- This is the gripping face of a machine vise, used on both the fixed and the moving jaw: two per vise, 3,000 a year.
- It must grip work 110 mm wide over at least 35 mm of height, and stay flat and unmarked by hard, sharp-edged work.
- Datum: the part's lower edge, at mid-width. On the fixed jaw it rests on a ledge 8 mm deep.
- Iron faces behind it: 118 mm wide (fixed) and 114 mm (moving), both 35.8 mm high. Either may be tapped.
- The vise's 18 mm screw lies 15.8 mm above the datum. With the jaws fully open its tip comes 9 mm past the moving jaw's face.
- Clamp force 10 kN, at worst 23 kN.
- Wet with coolant; grinding dust.

Hard work and grinding dust call for a hardened face, so I use O1 tool steel, milled with grinding stock, hardened to about 56 HRC and ground. The plate is 125 × 40 mm and overhangs the iron a little at the sides and top.

The screw tip fixes the thickness. A pocket 20 mm across and 10.5 deep in the back clears the tip by 1.5 mm, and 15 mm of plate leaves 4.5 mm of face over it. That is the weak spot: small hard work shouldn't be pinched just there. The fixed jaw doesn't need the pocket, but one part for both jaws saves a second batch.

Two M6 socket screws, 82 mm apart and 20.8 mm up, sit in counterbores 7 mm deep, so their heads lie 1 mm below the face. The floors of pocket and counterbores have 0.5 mm radii, because sharp corners invite cracks in hardening.

CAD program (CadQuery, mm):

```python
"""Jaw plate."""

import cadquery as cq

PLATE_W, PLATE_H, PLATE_T, PLATE_Z, PLATE_SCREW_X, PLATE_SCREW_Z = 125, 40, 15, 6.2, 41, 27
PLATE_CBORE, TIP_POCKET, POCKET_R = (11.5, 7), (20, 10.5), 0.5  # the pocket takes the screw's tip at full opening
SCREW_Z = 22
SIDES = (-1, 1)

screws = [(s * PLATE_SCREW_X, PLATE_SCREW_Z - PLATE_Z) for s in SIDES]
tip_pocket = (
    cq.Workplane("XY", origin=(0, SCREW_Z - PLATE_Z, 0))
    .circle(TIP_POCKET[0] / 2)
    .extrude(TIP_POCKET[1])
)
plate = (
    cq.Workplane("XY")
    .box(PLATE_W, PLATE_H, PLATE_T, centered=(True, False, False))
    .faces(">Z")
    .workplane(origin=(0, 0, PLATE_T))
    .pushPoints(screws)
    .cboreHole(6.6, *PLATE_CBORE)
    .cut(tip_pocket)
)

# round the floors of the counterbores and of the tip pocket
plate = (
    plate.edges("%CIRCLE")
    .filter(lambda e: 1 < e.Center().z < PLATE_T - 1 and e.radius() > PLATE_CBORE[0] / 2 - 0.1)
    .fillet(POCKET_R)
)

result = plate
```
